- The stiff internal gear of a strain wave reducer, bolted between a bearing ring below and a cover above. Heights are from the bearing ring's face.
- Below: an 87 mm H5 bore, 4 mm deep. Above: the cover's face at 14 mm, with a 110 mm H6 skirt reaching down to 1.9 mm. All three must be concentric without play.
- The mating gear has 200 involute teeth, module 0.4, 20 degrees, profile shift 3 (at the 5 mm level), 83 mm over the tips, from −2.6 to 13 mm. It is sprung oval by 0.4 mm each way on the radius. Two teeth of difference are needed.
- On a 100 mm circle, sixteen M5 (from 11.25 degrees) and four M4 (from 22.5) pass through. The ring has four M3 threads there too (from 67.5).
- Both faces are sealed with 87 x 1.5 O-rings.
- Peak torque is 333 Nm, in grease. 3,000 a year.

Two more teeth than its mate makes 202. Tips at 82.7 mm give 0.55 mm of mesh on the oval's long axis, where the mate reaches 83.8 mm, and 0.25 mm of clearance on the short one. Roots lie at 84 mm. The tips are eased by 0.06 mm over 0.25 mm, so that loaded teeth enter without catching.

The teeth are straight and run right through, so one broach can cut them all. Ductile iron broaches cleanly and slides well against steel.

Pilots and bore are turned in one chucking, and after broaching the pilots are ground true to the teeth. They are 87.02 mm below, held to 87.015 to 87.030 mm, and 110.03 mm outside, held to 110.022 to 110.044 mm: light press fits that centre the gear without dowels. The H5 bore may measure 87.015 mm and the H6 skirt 110.022 mm, so neither pilot can be loose; a lower one of 87.01 mm could have 0.005 mm of play. At their tightest they press by 0.030 mm below and 0.044 mm outside.

Face grooves 2.1 mm wide and 1.15 mm deep hold the O-rings inside the bolt circle. The four M3 heads sink 3.5 mm, so the cover sits flat.

The part in FreeCAD (millimetres):

```python
"""Circular spline, the internal gear. Heights run from the reducer's lower end: the bearing ring's face is at z = 39.6."""

import FreeCAD as App
import Part
from FreeCAD import Vector
from math import acos, cos, pi, radians, sin, tan

COVER_Z = 7  # outer face of the reducer's lower cover, not the one above this gear
FLANGE_Z = COVER_Z + 5  # flexspline flange
RING_Z = FLANGE_Z + 3.6  # outer ring
RING_TOP = RING_Z + 23
SPLINE_Z = RING_TOP + 1  # circular spline
SPLINE_TOP = SPLINE_Z + 14
COVER_PRESS, SPLINE_PRESS = 0.03, 0.02  # the pilots are ground to 110.022 to 110.044 and 87.015 to 87.030, so neither has play
EDGE, LEAD, ROOT = 0.3, 0.5, -0.5  # broken edge, lead-in chamfer, radius at a shoulder
CLEAR = {3: 3.4, 4: 4.5, 5: 5.5}
INNER_CIRCLE = 100
INNER_BOLTS, INNER_SCREWS = (INNER_CIRCLE, 16, 11.25), (INNER_CIRCLE, 4, 22.5)
SPLINE_SCREWS = (INNER_CIRCLE, 4, 67.5)
CAP_SEAT, CAP_SINK = 6, 3.5  # counterbores for ISO 4762 M3
MODULE, FLEX_TEETH, PRESSURE_ANGLE = 0.4, 200, 20
SPLINE_TEETH = FLEX_TEETH + 2
WAVE = MODULE  # the cam lifts the flexspline so far on its long axis, and drops it as far on the short one
SPLINE_SHIFT = 3.02
FLEX_TIP_D = 83
MESH_DEPTH, TIP_ROOM, ROOT_ROUND = 0.55, 0.1, 0.1
TIP_EASE, TIP_EASE_H = 0.06, 0.25  # the circular spline's tips are eased: teeth enter 0.04 apart, three times the wind-up at peak torque
SPLINE_TIP_D = FLEX_TIP_D + 2 * (WAVE - MESH_DEPTH)
SPLINE_ROOT_D = FLEX_TIP_D + 2 * (WAVE + TIP_ROOM)
SPLINE_D, SPLINE_PILOT_D = 110, 87
SPLINE_FIT_D, SPLINE_PILOT_FIT_D = SPLINE_D + COVER_PRESS, SPLINE_PILOT_D + SPLINE_PRESS
SPLINE_PILOT_Z = SPLINE_Z - 3
SPLINE_O_RING = (87, 1.5)
GROOVE_W, GROOVE_DEPTH, STRETCH = 2.1, 1.15, 1  # stretched onto their grooves' inner walls, they stay in when these face down
CIRCULAR_SPLINE = [
    (SPLINE_TIP_D, SPLINE_PILOT_Z, EDGE), (SPLINE_PILOT_FIT_D, SPLINE_PILOT_Z, EDGE), (SPLINE_PILOT_FIT_D, SPLINE_Z, ROOT),
    (SPLINE_FIT_D, SPLINE_Z, EDGE), (SPLINE_FIT_D, SPLINE_TOP, LEAD), (SPLINE_TIP_D, SPLINE_TOP, EDGE)]

AXIS = Vector(0, 0, 1)


def half_section(corners):
    """The half section of a turned piece, with its chamfers and radii. Its corners are square."""
    points = [Vector(d / 2, 0, z) for d, z, _ in corners]
    ends = []
    for i, point in enumerate(points):
        size = abs(corners[i][2])
        before = point + (points[i - 1] - point).normalize() * size
        after = point + (points[(i + 1) % len(points)] - point).normalize() * size
        ends.append((before, after))
    edges = []
    for i, (before, after) in enumerate(ends):
        edge = corners[i][2]
        edges.append(Part.LineSegment(ends[i - 1][1], before).toShape())
        if edge > 0:
            edges.append(Part.LineSegment(before, after).toShape())
        elif edge < 0:
            centre = before + after - points[i]
            middle = centre + (points[i] - centre).normalize() * -edge
            edges.append(Part.Arc(before, middle, after).toShape())
    return Part.Face(Part.Wire(edges))


def on_circle(pattern, z):
    circle, count, first = pattern
    angles = [radians(first + k * 360 / count) for k in range(count)]
    return [Vector(circle / 2 * cos(a), circle / 2 * sin(a), z) for a in angles]


def groove(o_ring, z):
    """The room of an O-ring's face groove, from z upwards."""
    inner = (o_ring[0] + STRETCH) / 2
    outside = Part.makeCylinder(inner + GROOVE_W, GROOVE_DEPTH, Vector(0, 0, z))
    return outside.cut(Part.makeCylinder(inner, GROOVE_DEPTH, Vector(0, 0, z)))


def flank(teeth, shift, diameters):
    """Points on one flank of an involute tooth that is centred on +x."""
    angle = radians(PRESSURE_ANGLE)
    base, at_pitch = MODULE * teeth * cos(angle), (pi / 2 + 2 * shift * tan(angle)) / teeth
    half = lambda roll: at_pitch + tan(angle) - angle - tan(roll) + roll
    turns = [half(acos(base / d)) for d in diameters]
    return [Vector(d / 2 * cos(a), d / 2 * sin(a), 0) for d, a in zip(diameters, turns)]


def spline_gap():
    """Points round the circular spline's gap on +x, three to an arc: eased tip, flank, round root, flank, eased tip."""
    foot_d, eased_d = SPLINE_ROOT_D - ROOT_ROUND, SPLINE_TIP_D + 2 * TIP_EASE_H
    diameters = (foot_d, (foot_d + eased_d) / 2, eased_d, eased_d - TIP_EASE_H, SPLINE_TIP_D - 0.1)
    left = [point + Vector(0, TIP_EASE * (max(eased_d - d, 0) / (2 * TIP_EASE_H)) ** 2, 0)
            for d, point in zip(diameters, flank(SPLINE_TEETH, SPLINE_SHIFT, diameters))]
    return [*(Vector(p.x, -p.y, 0) for p in reversed(left)), Vector(SPLINE_ROOT_D / 2, 0, 0), *left]


def spline_outline(z):
    """The plan of the room inside the circular spline."""
    points = spline_gap()
    tooth = [Part.Arc(*points[k:k + 3]).toShape() for k in range(0, len(points) - 1, 2)]
    next_gap = App.Rotation(AXIS, 360 / SPLINE_TEETH).multVec(points[0])
    tooth.append(Part.LineSegment(points[-1], next_gap).toShape())
    edges = [edge.rotated(Vector(0, 0, 0), AXIS, k * 360 / SPLINE_TEETH) for k in range(SPLINE_TEETH) for edge in tooth]
    return Part.Face(Part.Wire(edges)).translated(Vector(0, 0, z))


spline = half_section(CIRCULAR_SPLINE).revolve(Vector(0, 0, 0), AXIS, 360)

for pattern, size in ((INNER_BOLTS, 5), (INNER_SCREWS, 4), (SPLINE_SCREWS, 3)):
    for point in on_circle(pattern, SPLINE_Z - 1):
        spline = spline.cut(Part.makeCylinder(CLEAR[size] / 2, SPLINE_TOP - SPLINE_Z + 2, point))
for point in on_circle(SPLINE_SCREWS, SPLINE_TOP - CAP_SINK):
    spline = spline.cut(Part.makeCylinder(CAP_SEAT / 2, CAP_SINK + 1, point))

spline = spline.cut(groove(SPLINE_O_RING, SPLINE_TOP - GROOVE_DEPTH))
spline = spline.cut(groove(SPLINE_O_RING, SPLINE_Z))
spline = spline.cut(spline_outline(SPLINE_PILOT_Z).extrude(Vector(0, 0, SPLINE_TOP - SPLINE_PILOT_Z)))

result = spline
Part.show(result)
```
